This piece closes the front of a spraying drone's frame and houses its power bars. 400 a year; rain and spray.

Datum: on the rear face, midway across and 22 below the rim; x sideways, y forward, z up (mm). The frame slopes 9° down to the front.
- Side beams (40×84) butt at x±195, z−20. M6 screws ±13/±35 about that; 28 cable way at z−12.
- Arm forks: faces centred (±252,56,−28), normal (±0.83,0.52,0.19), fold pin along (∓0.06,−0.25,0.97). Four M8 on a 42 square, 6 dowels ±27 along the pin, 40 cable way.
- Legs: 62 flanges at (±208,64), z−74; four M5 on a 49 circle, at 45° to x; 12 way in the middle for a lamp's lead.
- Nose tray, z−74: M5 at (±132,26), (±132,62).
- Lid, z22: M4 at (0,8), (±195,9), (±92,59), (±162,96).
- Battery socket: 65×27 window at z−41, M5 at x±42.
- Power bars: 220×16, at y27 and y50. Cables leave forward, 168 wide, above z−4.
- Load: 590 N lift, 904 beyond each fork face.

Each fork face takes 590 × 0.904 = 533 N·m and points in a compound direction, while the middle must be an open box. A casting puts metal in both places. I choose A356 in sand, as a pattern suits 400 a year.

The shape is a tub, open on top, with a 4 mm floor and drafted walls. The solid seat behind each beam runs on into the fork's pad, so the lift goes straight to the beam. It acts 811 mm outside the beam, so 590 × 0.811 = 478 N·m of bending crosses the tub to the other arm. The weakest section lies beside the battery socket's seat, where the walls are 4 mm and the front one is cut down for the cables: about 740,000 mm⁴, with the rim 63 mm from its axis. That gives 478,000 × 63 / 740,000 = 41 MPa, and A356 yields at about 83 MPa even as cast. On a 42 mm square the moment pulls about 533 / 0.042 / 2 = 6.3 kN in each lower M8, so those threads are 21 mm deep.

Rim, underside, rear face and pads carry casting stock and are milled, because lid, legs, beams and forks need true faces. Holes of 12 mm in the front wall let a key reach the beam screws, which bear on 10 mm of metal. Eight rubber plugs then shut these holes against spray. Two 6 mm drains in the floor let out condensation.

The part in build123d (millimetres):

```python
"""Front crossbeam, in the frame's coordinates: x and z are the brief's, but y runs toward the tail and the rear face lies at y = -312."""

import math
from functools import cache
from build123d import *

FRONT, REAR = -1, 1
SIDES = (1, -1)
PITCH = {3: 0.5, 4: 0.7, 5: 0.8, 6: 1.0, 8: 1.25, 12: 1.75}
CLEAR = {3: 3.4, 4: 4.5, 5: 5.5, 6: 6.6, 8: 9.0}
DRAFT, LEAD_IN, PRESS = math.tan(math.radians(1)), 0.5, 0.02
FRAME_AT, FRAME_RISE = (0, -23, 558), 9
BEAM_X = 195
BEAM_Z = -20
BEAM_W = 40
BEAM_H = 84
BEAM_IN = BEAM_X - BEAM_W / 2
PORTS = [(a * 13, b * 35) for a in SIDES for b in SIDES]  # screw ports of the extrusion
SEAT_Y = {FRONT: 312, REAR: 320}  # where the side beams end
PIN_AT = {FRONT: (322, -412, -12), REAR: (320, 420, 0)}
HEADING = {FRONT: -33, REAR: 35}
CLIMB = {FRONT: 6, REAR: -3.5}
PIN_ROLL = 3  # folded arms lie one above the other
FORK_BASE = -84
FORK_WAY = 40
FORK_BOLTS = [(a * 21, b * 21) for a in SIDES for b in SIDES]
FORK_DOWELS, DOWEL_D, DOWEL_IN = [(0, 27), (0, -27)], 6, 8
TUB_Z = {FRONT: (-74, 22), REAR: (-40, 62)}
TUB_PLAN = [(246, 2, 12), (286, 32, 10), (238, 106, 10), (150, 106, 20), (110, 68, 20)]
TUB_ROOM = [(240, 6, 8), (250, 18, 8), (207, 102, 8), (152, 102, 16), (112, 64, 24)]
TUB_FLOOR, TUB_BOSS, SEAT_T, SEAT_W, SEAT_SPOT, ACCESS_D = 4, 12, 13, 46, 10, 12
SEAT_BOSS = [(170, -8, 0), (270, -8, 0), (270, 44, 0), (244, 44, 0), (240, SEAT_T + 3, 14), (170, SEAT_T + 3, 4)]  # a beam's seat runs on into the fork's pad
BEAM_WAY_D, BEAM_WAY_Z, TUB_NOTCH, TUB_NOTCH_Z = 28, -12, 84, -4
TUB_DRAINS = {FRONT: [(172, 96)], REAR: [(100, 19), (135, 19)]}
TUB_DRAIN_D = {FRONT: 6, REAR: 20}
LID_SCREWS, LID_BOSSES = [(0, 8), (BEAM_X, 9), (-BEAM_X, 9)], [(a * x, y) for a in SIDES for x, y in ((92, 59), (162, 96))]
TRAY_SCREWS = {FRONT: [(a * 132, y) for a in SIDES for y in (26, 62)], REAR: [(a * x, y) for a in SIDES for x, y in ((232, 62), (92, 59))]}
METER_Y, METER_PORTS, METER_SCREWS, PUMP_LEAD = 34, 16, 38, (70, 16)
LEG_X = 208
LEG_Y = {FRONT: 64, REAR: 50}
LEG_FLANGE_D = 62
LEG_PCD = 49
LEG_WAY = 12
LEG_SCREWS = [(LEG_PCD / 2 * math.cos(math.radians(a)), LEG_PCD / 2 * math.sin(math.radians(a))) for a in (45, 135, 225, 315)]
PORT_D = 18
PLUG_W = 64
PLUG_Z = (-54, -28)
PLUG_SCREWS = (-42, 42)
FRAME = Pos(*FRAME_AT) * Rot(FRAME_RISE, 0, 0)


def hand(side, end):
    """1 where the arm folds, and its rotor turns, anticlockwise."""
    return -side * end


def arm_place(side, end):
    x, y, z = PIN_AT[end]
    heading = HEADING[end] if side > 0 else 180 - HEADING[end]
    return Pos((FRAME * Pos(side * x, y, z)).position) * Rot(0, 0, heading) * Rot(0, -CLIMB[end], 0)


def pin_place(side, end):
    return arm_place(side, end) * Rot(hand(side, end) * end * PIN_ROLL, 0, 0)


def hinge_place(side, end):
    """Fork, root and latch serve both hands: they are turned over."""
    return pin_place(side, end) * Rot(0 if hand(side, end) > 0 else 180, 0, 0)


def pad_plane(side, end):
    """The face of the crossbeam that a fork stands on, in the frame's coordinates."""
    return Plane(FRAME.inverse() * hinge_place(side, end) * Location(Plane.YZ.offset(FORK_BASE)))


def both(half):
    """An outline from its right half."""
    return [*half, *[(-x, y, r) for x, y, r in reversed(half)]]


def oblong(w, h, r, x=0, y=0):
    return [(x + a * w / 2, y + b * h / 2, r) for a, b in ((1, -1), (1, 1), (-1, 1), (-1, -1))]


def outline(corners, inset=0.0, z=0.0):
    """A face through corners (x, y, radius), drawn in by inset."""
    if sum(a[0] * b[1] - a[1] * b[0] for a, b in zip(corners, corners[1:] + corners[:1])) < 0:
        corners = corners[::-1]
    points, arcs = [Vector(x, y, z) for x, y, _ in corners], []
    for k, (point, (_, _, r)) in enumerate(zip(points, corners)):
        a, b = (point - points[k - 1]).normalized(), (points[(k + 1) % len(points)] - point).normalized()
        turn, left_a, left_b = math.atan2(a.cross(b).Z, a.dot(b)), Vector(-a.Y, a.X), Vector(-b.Y, b.X)
        point = point + (left_a + left_b) * (inset / (1 + a.dot(b)))
        r = max(r - inset * math.copysign(1, turn), 0.5) if r else 0
        start, stop = point - a * (r * math.tan(abs(turn) / 2)), point + b * (r * math.tan(abs(turn) / 2))
        centre = start + left_a * math.copysign(r, turn)
        arcs.append((start, centre + (point - centre).normalized() * r if r else None, stop))
    edges = []
    for (start, middle, stop), (following, _, _) in zip(arcs, arcs[1:] + arcs[:1]):
        edges += [Edge.make_three_point_arc(start, middle, stop)] if middle is not None else []
        edges.append(Edge.make_line(stop, following))
    return Face(Wire(edges))


def lofted(*levels):
    """A solid with straight flanks through levels (corners, inset, z)."""
    return Solid.make_loft([outline(*level).outer_wire() for level in levels], ruled=True)


def drafted(corners, z0, z1, inset=0.0, slope=DRAFT):
    """A prism that narrows from z0 to z1."""
    return lofted((corners, inset, z0), (corners, inset + slope * abs(z1 - z0), z1))


def post(x, y, tip, root, d, slope=DRAFT):
    """A round post or pin, d across at its tip and wider at its root."""
    return Solid.make_cone(d / 2, d / 2 + slope * abs(root - tip), abs(root - tip), Plane((x, y, tip), z_dir=(0, 0, root - tip)))


def rod(start, way, d, length):
    return Solid.make_cylinder(d / 2, length, Plane(Vector(start), z_dir=Vector(way)))


def drill(face, spots, d, depth):
    """Holes into a face of the piece in hand."""
    add([rod(face.from_local_coords((x, y, 0)), -face.z_dir, d, depth) for x, y in spots], mode=Mode.SUBTRACT)


def ream(face, spots, d, depth):
    """Holes that take a pin, with a lead-in."""
    drill(face, spots, d, depth)
    add([Solid.make_cone(d / 2 + LEAD_IN, d / 2 - LEAD_IN, 2 * LEAD_IN, Plane(face.from_local_coords((x, y, 0)), z_dir=-face.z_dir)) for x, y in spots], mode=Mode.SUBTRACT)


def tap(face, spots, d, depth, blind=True):
    drill(face, spots, d, depth)
    if blind:
        drill(face, spots, tap_drill(d), depth + 3 * PITCH[d])


def tap_drill(d):
    return round(d - PITCH[d] + 0.01, 1)


def top(z):
    return Plane.XY.offset(z)


def under(z):
    """A face that looks down; its y runs the other way."""
    return Plane((0, 0, z), x_dir=(1, 0, 0), z_dir=(0, 0, -1))


def flipped(spots):
    return [(x, -y) for x, y in spots]


def outward(end, corners):
    return [(x, end * (SEAT_Y[end] + y), *rest) for x, y, *rest in corners]


def inner_face(end, depth=0):
    """The crossbeam's face toward the tank, or a face parallel to it; x and y are the frame's x and z, up to sign."""
    return Plane((0, end * (SEAT_Y[end] + depth), 0), x_dir=(end, 0, 0), z_dir=(0, -end, 0))


def outer_face(end, depth):
    return Plane((0, end * (SEAT_Y[end] + depth), 0), x_dir=(-end, 0, 0), z_dir=(0, end, 0))


BEAM_SCREWS = [(side * BEAM_X + x, BEAM_Z + z) for side in SIDES for x, z in PORTS]
BEAM_WAYS = [(side * BEAM_X, BEAM_WAY_Z) for side in SIDES]
PLUG_MID = sum(PLUG_Z) / 2
PLUG_WINDOW = oblong(PLUG_W + 1, PLUG_Z[1] - PLUG_Z[0] + 1, 4.5, 0, PLUG_MID)
FLOOR_HOLES = [(METER_PORTS, METER_Y, PORT_D + 2), (METER_SCREWS, METER_Y, CLEAR[4]), (*PUMP_LEAD, 12)]
SEATS = {REAR: [(side * BEAM_X, SEAT_W) for side in SIDES]}
SEATS[FRONT] = [*SEATS[REAR], (0, 2 * PLUG_SCREWS[1] + 20)]
STOCK, PAD_THREAD, PAD_WAY = 2, 21, 38
RIM_BOSSES, RIM_BOSS_H = {FRONT: LID_BOSSES, REAR: [(x, y) for x, y in TRAY_SCREWS[REAR] if abs(x) < BEAM_IN]}, {FRONT: 14, REAR: 22}
LID_SPOTS = outward(FRONT, LID_SCREWS + LID_BOSSES)


def leg_spots(end, spots):
    return [(side * LEG_X + x, end * (SEAT_Y[end] + LEG_Y[end]) + y) for side in SIDES for x, y in spots]


def tub_drains(end):
    return outward(end, [(side * x, y) for side in SIDES for x, y in TUB_DRAINS[end]])


def seat_plan(x, width):
    return oblong(width + 4, 16, 2, x, 4)


@cache
def crossbeam_pattern(end):
    """The outside as cast, with stock on the rim, the underside, the seats and the pads."""
    bottom, rim = TUB_Z[end]
    seat_bottom = min(bottom - STOCK, BEAM_Z - BEAM_H / 2)
    with BuildPart() as pattern:
        add(drafted(outward(end, both(TUB_PLAN)), rim + STOCK, bottom - STOCK, slope=1.2 * DRAFT))
        for x, w in SEATS[end]:
            add(drafted(outward(end, seat_plan(x, w)), rim + STOCK, bottom - STOCK, slope=1.2 * DRAFT))
            if seat_bottom < bottom - STOCK:
                add(drafted(outward(end, oblong(w - 2, SEAT_T + 1.8, 2, x, SEAT_T / 2 - 0.9)), bottom - 1, seat_bottom, slope=1.2 * DRAFT))
    return pattern.part


@cache
def crossbeam_hollow(end):
    bottom, rim = TUB_Z[end]
    with BuildPart() as hollow:
        add(drafted(outward(end, both(TUB_ROOM)), rim + STOCK + 1, bottom + TUB_FLOOR, slope=1.5 * DRAFT))
        fillet(hollow.faces().sort_by(Axis.Z)[0].edges(), 3)
        bosses = [post(x, y, bottom + TUB_BOSS, bottom, LEG_FLANGE_D, 3 * DRAFT) for x, y in leg_spots(end, [(0, 0)])]
        plans = [[(side * x, y, r) for x, y, r in SEAT_BOSS] for side in SIDES] + [oblong(w + 4, 24, 4, x, SEAT_T - 9) for x, w in SEATS[end][2:]]
        bosses += [drafted(outward(end, plan), bottom, rim + STOCK + 2, slope=1.5 * DRAFT) for plan in plans]
        if end == FRONT:
            bosses += [post(x, y, bottom + TUB_BOSS + 4, bottom, 14, 3 * DRAFT) for x, y in outward(end, TRAY_SCREWS[end])]
        bosses += [drafted(outward(end, oblong(12, 24, 5.5, x, y + 6)), rim + STOCK + 2, rim - RIM_BOSS_H[end], slope=0) for x, y in RIM_BOSSES[end]]
        add(bosses, mode=Mode.SUBTRACT)
        if end == FRONT:
            add(drafted(outward(end, oblong(2 * TUB_NOTCH, 16, 0, 0, TUB_PLAN[-1][1] - 4)), rim + STOCK + 1, TUB_NOTCH_Z, slope=DRAFT))
    return hollow.part


end = FRONT

bottom, rim = TUB_Z[end]
with BuildPart() as beam:
    add(crossbeam_pattern(end))
    add(crossbeam_hollow(end), mode=Mode.SUBTRACT)
    split(bisect_by=top(rim), keep=Keep.BOTTOM)
    split(bisect_by=inner_face(end), keep=Keep.BOTTOM)
    if end == FRONT:
        split(bisect_by=top(bottom), keep=Keep.TOP)
    else:
        drill(top(bottom), leg_spots(end, [(0, 0)]), LEG_FLANGE_D + 2, STOCK + 1)
    for side in SIDES:
        pad = pad_plane(side, end)
        split(bisect_by=pad, keep=Keep.BOTTOM)
        drill(pad, [(0, 0)], FORK_WAY, PAD_WAY)
        tap(pad, FORK_BOLTS, 8, PAD_THREAD)
        ream(pad, FORK_DOWELS, DOWEL_D - PRESS, DOWEL_IN)
    drill(inner_face(end), BEAM_SCREWS, CLEAR[6], SEAT_T + 4)
    drill(inner_face(end), BEAM_WAYS, BEAM_WAY_D, SEAT_T + 4)
    drill(outer_face(end, 110), BEAM_SCREWS, ACCESS_D, 110 - SEAT_SPOT)
    tap(under(bottom), flipped(leg_spots(end, LEG_SCREWS)), 5, 10)
    drill(under(bottom - STOCK), flipped(tub_drains(end)), TUB_DRAIN_D[end], STOCK + TUB_FLOOR + 3)
    if end == FRONT:
        drill(under(bottom), flipped(leg_spots(end, [(0, 0)])), LEG_WAY, TUB_BOSS + 1)
        tap(under(bottom), flipped(outward(end, TRAY_SCREWS[end])), 5, 10)
        tap(top(rim), LID_SPOTS, 4, 8)
        extrude(inner_face(end) * outline(PLUG_WINDOW), -SEAT_T - 4, mode=Mode.SUBTRACT)
        tap(inner_face(end), [(x, PLUG_MID) for x in PLUG_SCREWS], 5, 10)
    else:
        tap(top(rim), outward(end, TRAY_SCREWS[end]), 5, 10)
        floor = top(bottom + TUB_FLOOR)
        for x, y, d in FLOOR_HOLES:
            drill(floor, outward(end, [(x, y), (-x, y)]), d, TUB_FLOOR + STOCK)

result = beam.part
```
